- A pair of these holds a yoke against the front of a drone's gas cylinder. The yoke's sponge pad presses with 120 N in total.
- Datum: front face of a 2 mm sheet bulkhead, which has a 5.5 mm hole for each rod. An M5 lock nut, 6.2 mm high, goes on behind it.
- The yoke's boss has an 8.5 mm bore. Its front end lies 126 mm ahead of the datum.
- At the front a spring washer and a knurled M5 nut, together 12 mm high, are undone by hand at every cylinder change.
- The pad's squeeze must not depend on how hard the nut is turned.
- 100 a year; dry, with some dust.

The nut needs a hard stop, so the rod gets a shoulder exactly where the yoke has to end: 126 mm from the bulkhead. Tightened, the nut seats on the rod, and only the length sets the pad's squeeze.

I turn it from 8 mm 7075 bar. That slides in the 8.5 mm bore and leaves a 1.5 mm wide shoulder round each M5 stud. Steel would do the same at nearly three times the weight.

The front stud is 13 mm long, 1 mm more than washer and nut. Behind its thread is an undercut, 3.7 mm across and 2 mm wide, so that the nut reaches the shoulder. The undercut takes the nut's tightening too: 1 N m by hand makes about 1 kN, or 1,000 / 10.8 = 93 MPa, well below 7075's yield. The rear stud is 10 mm long and needs no undercut, because the bulkhead's clearance hole takes the thread's run-out.

The front thread is the wearing spot, and should be kept clean and greased.

CAD program (CadQuery, mm):

```python
"""Tie rod."""

import cadquery as cq

BULKHEAD_X = 118
BULKHEAD_T = 2
ROD_D = 8
ROD_END = -246
ROD_STUD = 13
ROD_RELIEF = (3.7, 2)  # DIN 76 undercut behind the M5 thread: across and wide


def rod_profile():
    """From the bulkhead's outer face toward the nose, with M5 studs at both ends."""
    r, long, (neck, wide) = ROD_D / 2, -BULKHEAD_X - BULKHEAD_T - ROD_END, ROD_RELIEF
    return [(0, -10), (2, -10), (2.5, -9.5), (2.5, 0), (r, 0), (r, long), (neck / 2, long), (neck / 2, long + wide), (2.5, long + wide),
            (2.5, long + ROD_STUD - 0.5), (2, long + ROD_STUD), (0, long + ROD_STUD)]


points = rod_profile()

result = cq.Workplane("XZ").polyline(points).close().revolve(360, (0, 0, 0), (0, 1, 0))
```
